Background: a lifting platform sits loosely on a block. When someone picks the unit up by the platform, the block must hang from it and not fall off. This part, fixed to the platform, catches a cross pin in the block.

Requirements, measured from the platform's face and the part's own axis:
- The pin is 3.5 mm in diameter and runs across, 6 mm to one side of the axis. Its centre is 21.65 mm from the platform when down and 27.65 mm when raised.
- No contact in that range; catch the pin before 7.5 mm of travel.
- The part stands in a pocket with 9 mm free all round its axis, and a floor 33 mm from the platform when down.
- On the axis the platform has a 6-32 thread, 6.35 mm deep. The part is fitted before the block is in place; the pin goes in last, through the block's side.
- One part may have to hold the whole block, 16 N.
- Wiped with isopropanol; 120 a year.

A headed pillar does this: the stem passes beside the pin and the head hooks over it. Being round, it works at any angle and is turned in one piece from 304 bar, which needs no coating in a clean room.

The stem is 7 mm thick and clears the pin by 0.75 mm. It is 30 mm long to the underside of the head. The raised pin reaches 29.4 mm, so 0.6 mm stays free and the catch comes at 6.6 mm.

The head is 15.5 mm across. Its edge reaches 7.75 mm from the axis, exactly to the far side of the pin, so the pin lies fully under a flat face. That leaves 1.25 mm to the pocket wall. At 2.5 mm thick, the head ends 0.5 mm short of the pocket's floor.

One countersunk 6-32 screw down a 3.8 mm hole holds it. A slotted or cross-recessed head, 7.1 mm across, lies flush and takes none of that 0.5 mm. A socket head is 7.8 mm across its sharp edge and would stand 0.4 mm proud, leaving only 0.1 mm; for that screw the countersink must be opened to 7.8 mm before the part is made. The part needs no thread.

The part in build123d (millimetres):

```python
"""Keeper."""

from build123d import *

CLEAR_D = 3.8
SUNK_D = 7.1
SUNK_ANGLE = 82
KEEPER_D = 7
KEEPER_L = 30
KEEPER_HEAD = 15.5
KEEPER_HEAD_T = 2.5
KEEPER_H = KEEPER_L + KEEPER_HEAD_T
UP = (Align.CENTER, Align.CENTER, Align.MIN)
DOWN = (Align.CENTER, Align.CENTER, Align.MAX)

with BuildPart() as keeper:
    Cylinder(KEEPER_D / 2, KEEPER_L, align=UP)
    with Locations((0, 0, KEEPER_H)):
        Cylinder(KEEPER_HEAD / 2, KEEPER_HEAD_T, align=DOWN)
        CounterSinkHole(CLEAR_D / 2, SUNK_D / 2, counter_sink_angle=SUNK_ANGLE)

result = keeper.part
```
